- Fixed ring gear of a planetary stage inside a motor's stator tube; it also seats the planet carrier's bearing.
- Datum: axis and the tube's inner shoulder, z = 0, rearward positive.
- Aluminium tube: bore 35.02 mm, z = 0 to 12.6. Its shoulder is 2.1 thick with a 31.6 mm opening and two notches, 6.1 wide, opposite each other.
- Planets: three, 24 teeth, module 0.5, 20°, shift -0.3; centres 9 mm off the axis, z = 0.25 to 7.25.
- Carrier bearing 25 × 32 × 4: z = 8.5 to 12.5; its outer ring must slide.
- Holding torque 6.7 N m at peak, both ways, up to 100 °C.
- We can't grind flanks or nitride.
- Make 1,500 a year.

Teeth and bearing seat belong on one axis, so one steel sleeve carries both, turned in a single chucking. Hardening would warp so thin a ring and we couldn't correct the flanks. The sleeve is 42CrMo4 tube bought at 30 HRC, and the teeth are broached.

The planets' pitch radius of 6 mm plus 9 mm gives a 15 mm ring radius: 60 teeth. Their tips lie on 29 mm and their roots on 30.95 mm. That leaves 2 mm of wall inside the 35 mm outside. The bearing seat is 32.01 mm, wider than the roots, so the broach passes straight through.

The sleeve slides into the tube with 0.02 mm for retaining compound. Compound alone is not trusted when hot, so two dogs, 6 mm wide and 1.8 mm long, reach into the notches. Each would take 6.7 / (2 × 0.0165) = 203 N. The ring can be turned in its seat until they drop in.

CAD program (build123d, mm):

```python
"""First ring. A steel sleeve with the teeth and the carrier bearing's seat on one axis.

Drawn from the dogs' free ends, rearward up: the tube's shoulder, z = 0 in the brief, is at z = 1.8 here.
"""

from math import acos, cos, degrees, pi, radians, sin, tan
from build123d import *

LEAD_IN = 0.3  # on every seat, spigot and bore
EDGE = 0.2
BEARING_SLIP = 0.01
CARRIER_BEARING = (25, 32, 4)  # 6705


def loose_bore(bearing):
    return bearing[1] + BEARING_SLIP


PRESSURE_ANGLE = 20
THINNING = 0.012  # off each of the ring's teeth, for backlash
MODULE_1 = 0.5
RING_1 = 60
SHIFT_1 = 0.3
RING_1_BORE = 29
RING_1_D = 35
PLANET_1_W = PLANET_2_W = 7
WASHER_T, END_PLAY = 0.2, 0.1
ROOM_1 = PLANET_1_W + 2 * WASHER_T + END_PLAY
DOG_W = 6
DOG_L = 1.8
DOG_BORE = 31.6
DISC_Z, DISC_T = 18.5, 2
STAGE_1_Z = DISC_Z + DISC_T
PLATE_1_Z = STAGE_1_Z + ROOM_1
TUBE_Z = 33.1


def polar(r, angle):
    return r * cos(radians(angle)), r * sin(radians(angle))


def corners(profile):
    """The (radius, height) corners of a turned profile given as (diameter, height) or (diameter, height, chamfer)."""
    plain = [Vector(p[0] / 2, p[1]) for p in profile]
    points = []
    for i, p in enumerate(profile):
        if len(p) == 2:
            points.append(plain[i])
        else:
            points += [plain[i] + (plain[k % len(plain)] - plain[i]).normalized() * p[2] for k in (i - 1, i + 1)]
    return [(p.X, p.Y) for p in points]


def half_section(profile, base=0):
    with BuildSketch(Plane.XZ) as sketch:
        Polygon(*[(r, z - base) for r, z in corners(profile)], align=None)
    return sketch.sketch


def flank(module, teeth, shift, extra, root, tip, steps):
    """One flank of an involute tooth as (radius, half angle), from the root circle to the tip circle; extra thickens it."""
    alpha, pitch = radians(PRESSURE_ANGLE), module * teeth / 2
    base = pitch * cos(alpha)
    at_base = (module * (pi / 2 + 2 * shift * tan(alpha)) + extra) / (2 * pitch) + tan(alpha) - alpha
    start = max(root, base)
    radii = [start + (tip - start) * (k / steps) ** 1.3 for k in range(steps + 1)]
    points = [(r, degrees(at_base - tan(acos(min(base / r, 1))) + acos(min(base / r, 1)))) for r in radii]
    return [(root, points[0][1])] * (root < base) + points


def toothed(teeth, points, hollow=0):
    """A wheel's outline from one flank, with a tooth on +X; the roots are rounded hollow below the flanks."""
    step = 360 / teeth
    (root, foot), (tip, land) = points[0], points[-1]
    with BuildSketch() as sketch:
        with BuildLine():
            for k in range(teeth):
                for side in (-1, 1):
                    curve = [polar(r, k * step + side * a) for r, a in points]
                    if points[1][1] == foot:
                        Line(curve.pop(0), curve[0])
                    Spline(*curve)
                ThreePointArc(polar(tip, k * step - land), polar(tip, k * step), polar(tip, k * step + land))
                ThreePointArc(polar(root, k * step + foot), polar(root - hollow, (k + 0.5) * step), polar(root, (k + 1) * step - foot))
        make_face()
    return sketch.sketch


def ring_gap(module, teeth, bore, shift=0):
    return flank(module, teeth, shift, THINNING, bore / 2 - 0.1, module * (teeth / 2 + 1.25 + shift), 3)


RING_1_Z = STAGE_1_Z - DOG_L
RING_1_BLANK = [
    (RING_1_D - 2 * LEAD_IN, RING_1_Z, EDGE), (RING_1_D - 2 * LEAD_IN, STAGE_1_Z), (RING_1_D, STAGE_1_Z + LEAD_IN), (RING_1_D, TUBE_Z, EDGE),
    (loose_bore(CARRIER_BEARING), TUBE_Z, LEAD_IN), (loose_bore(CARRIER_BEARING), PLATE_1_Z + LEAD_IN), (RING_1_BORE, PLATE_1_Z + LEAD_IN, LEAD_IN),
    (RING_1_BORE, STAGE_1_Z), (DOG_BORE, STAGE_1_Z), (DOG_BORE, RING_1_Z)]
RING_1_GAP = ring_gap(MODULE_1, RING_1, RING_1_BORE, -SHIFT_1)


def between_dogs():
    with BuildSketch() as sketch:
        Circle(RING_1_D / 2 + DOG_W / 2)
        Circle(DOG_BORE / 2 - DOG_W / 2, mode=Mode.SUBTRACT)
        Rectangle(2 * RING_1_D, DOG_W, mode=Mode.SUBTRACT)
    return sketch.sketch


with BuildPart() as ring:
    revolve(half_section(RING_1_BLANK, RING_1_Z), Axis.Z)
    extrude(toothed(RING_1, RING_1_GAP), TUBE_Z - RING_1_Z, mode=Mode.SUBTRACT)
    extrude(between_dogs(), DOG_L, mode=Mode.SUBTRACT)

result = ring.part
```
